The rear end of a walking robot's ankle turns in a flanged ball bearing, 3 x 8 x 4 mm with a flange of 9.5 x 0.9 mm, and this piece holds that bearing above the sole, flange to the front. The bearing's centre is 18 mm above the sole, which has two slots of 4.75 x 3.4 mm, 5.25 mm either side of an M3 x 10 screw rising straight below the bearing through 3 mm of sole; a nut 5.5 mm across flats clamps the inner ring from behind and must not rub on this piece. It carries up to about 5 N, when the robot rocks back onto its heel, while the foot rocks by up to 55 degrees; 6,000 a year, put together by pupils.

With 5 N to carry, strength is no issue; the bearing's fit is. I cut the plate by laser from 3 mm acrylic and ream the seat to 7.97 mm, since a laser-cut hole is not true enough for a press fit. That gives 0.03 mm of grip on the 8 mm ring. A 0.4 mm chamfer on the front face helps pupils to start it square.

Behind its flange the bearing is 3.1 mm long, so it just reaches through the plate and the nut meets the inner ring alone. In thicker sheet the nut still clears, being smaller than the seat.

The plate is 20 mm wide with a round top, which leaves 6 mm of acrylic round the bearing. At the foot are two 4.5 mm tabs, and a cross-shaped slot for the screw and its nut that ends 6.2 mm below the seat.

CAD program (FreeCAD, mm):

```python
"""Rear upright. Carries the ankle's rear bearing.

The origin is on the bearing's axis, in the middle of the plate's thickness; +y is up, +z is to the front, and the top of the sole is at y = -18.
"""

import FreeCAD as App
import Part
from FreeCAD import Vector

T, SHEET_TOL = 3, 0.3                   # extruded acrylic sheet, 2.7 to 3.3 by ISO 7823-2
LEAD_IN = 0.4                           # chamfer on tabs and on the bearing seat
M3_HOLE = 3.2
JOINT_SCREW, POCKET_W, POCKET_H = 10, 5.7, 2.7         # T-slot for an M3 screw and an ISO 4032 nut, drawn to 0.1 N m
CHANNEL_DEPTH = JOINT_SCREW - (T - SHEET_TOL) + 0.5    # the screw's tip stays clear with the thinnest sheet
FOOT_NECK = 2.5
TAPE_T = 1
SOLE_TOP = 2 * T + TAPE_T
ANKLE_Z = 25
REAR_UPRIGHT_W = 20
REAR_TABS = (5.25, 4.5)
BEARING_SEAT = 7.97                     # reamed for a light press, up to the flange


def t_slot(neck):
    """Screw channel and nut pocket, from a shoulder on y = 0 into +y."""
    channel = Part.makeBox(M3_HOLE, 2 * CHANNEL_DEPTH, T, Vector(-M3_HOLE / 2, -CHANNEL_DEPTH, -T / 2))
    pocket = Part.makeBox(POCKET_W, POCKET_H, T, Vector(-POCKET_W / 2, neck, -T / 2))
    return channel.fuse(pocket)


def tabs(offset, width):
    """Two tabs under a shoulder on y = 0, with lead-ins."""
    pair = []
    for x in (-offset, offset):
        left, right = x - width / 2, x + width / 2
        outline = Part.makePolygon([
            Vector(left, 0, -T / 2),
            Vector(left, -T + LEAD_IN, -T / 2),
            Vector(left + LEAD_IN, -T, -T / 2),
            Vector(right - LEAD_IN, -T, -T / 2),
            Vector(right, -T + LEAD_IN, -T / 2),
            Vector(right, 0, -T / 2),
            Vector(left, 0, -T / 2),
        ])
        pair.append(Part.Face(outline).extrude(Vector(0, 0, T)))
    return Part.makeCompound(pair)


shoulder = SOLE_TOP - ANKLE_Z
r = REAR_UPRIGHT_W / 2
sides = Part.makePolygon([
    Vector(-r, 0, -T / 2),
    Vector(-r, shoulder, -T / 2),
    Vector(r, shoulder, -T / 2),
    Vector(r, 0, -T / 2),
])
top = Part.Arc(Vector(r, 0, -T / 2), Vector(0, r, -T / 2), Vector(-r, 0, -T / 2)).toShape()
part = Part.Face(Part.Wire(sides.Edges + [top])).extrude(Vector(0, 0, T))

part = part.fuse(tabs(*REAR_TABS).translated(Vector(0, shoulder, 0))).removeSplitter()
part = part.cut(t_slot(FOOT_NECK).translated(Vector(0, shoulder, 0)))

part = part.cut(Part.makeCylinder(BEARING_SEAT / 2, T, Vector(0, 0, -T / 2)))
part = part.cut(Part.makeCone(BEARING_SEAT / 2, BEARING_SEAT / 2 + LEAD_IN, LEAD_IN, Vector(0, 0, T / 2 - LEAD_IN)))

result = part
Part.show(result)
```
